Where a crane's square column meets its base plate, each of the four corners needs a stiffener; at 60 cranes a year that makes 240. The column is 250 mm wide with a 6 mm wall and 15 mm corner radii, and takes a bending moment of 7.2 kNm from any side. Taking the column's corner at plate level as datum, the plate runs 312 mm outward along the diagonal, and M20 bolts with 37 mm washers stand 169 mm out and 85 mm to either side, where a socket must reach them.

A flat S355 plate on edge does this job, and laser cutting makes its curved outline as readily as a straight one.

It is 10 mm thick, which leaves about 61 mm to the bolt washers for the socket. The foot is 250 mm long, so 62 mm of base plate remains beyond it for the end weld. The upright edge rises 595 mm. Where it ends, the column's corner sees only about 22 MPa from 7.2 kNm, so the tube can carry on alone.

The free edge is a hollow arc of 660 mm radius. It narrows the plate from the foot to 43 mm at a height of 500 mm, so most of the stiffness fades out on the way up. The last 95 mm keep that width and end blunt, which is still a hard point on the column's corner, but one that sees only those 22 MPa. A 12 mm cut at the inner corner clears the weld between column and base.

Both faces have a 0.4 mm edge break, dressed by hand before welding.

CAD program (FreeCAD, mm):

```python
"""Gusset, drawn lying flat: x runs outward along the diagonal from the column's corner, y up from the base plate, z through the thickness."""

import math

import FreeCAD as App
import Part
from FreeCAD import Vector

EDGE_BREAK = 0.4  # on the open cut edges of pieces too large to tumble
GUSSET_T, GUSSET_H, GUSSET_TOP, GUSSET_FOOT, GUSSET_TOE, GUSSET_NECK, GUSSET_R = 10, 595, 43, 250, 20, 500, 660
CORNER_R = 15
Z = Vector(0, 0, 1)

neck = Vector(GUSSET_TOP, GUSSET_NECK, 0)
toe = Vector(GUSSET_FOOT, GUSSET_TOE, 0)

# Rounded top corner
round_start = Vector(GUSSET_TOP, GUSSET_H - CORNER_R, 0)
round_end = Vector(GUSSET_TOP - CORNER_R, GUSSET_H, 0)
round_centre = Vector(GUSSET_TOP - CORNER_R, GUSSET_H - CORNER_R, 0)
round_mid = round_centre + Vector(1, 1, 0) * (CORNER_R * math.sqrt(0.5))

# Hollow outer edge, bowed in towards the origin
chord = neck - toe
sagitta = GUSSET_R - math.sqrt(GUSSET_R**2 - (chord.Length / 2) ** 2)
hollow_mid = (toe + neck) * 0.5 + Z.cross(chord) * (sagitta / chord.Length)

outline = Part.makePolygon([
    round_end,
    Vector(0, GUSSET_H, 0),
    Vector(0, 12, 0),
    Vector(12, 0, 0),
    Vector(GUSSET_FOOT, 0, 0),
    toe,
])
side = Part.Wire(outline.Edges + [
    Part.Arc(toe, hollow_mid, neck).toShape(),
    Part.LineSegment(neck, round_start).toShape(),
    Part.Arc(round_start, round_mid, round_end).toShape(),
])
gusset = Part.Face(side).extrude(Z * GUSSET_T)

# The outlines of both flat faces, dressed by hand before welding
outline_edges = [e for e in gusset.Edges if abs(e.Vertexes[0].Z - e.Vertexes[-1].Z) < 1e-6]
gusset = gusset.makeChamfer(EDGE_BREAK, outline_edges)

result = gusset
Part.show(result)
```
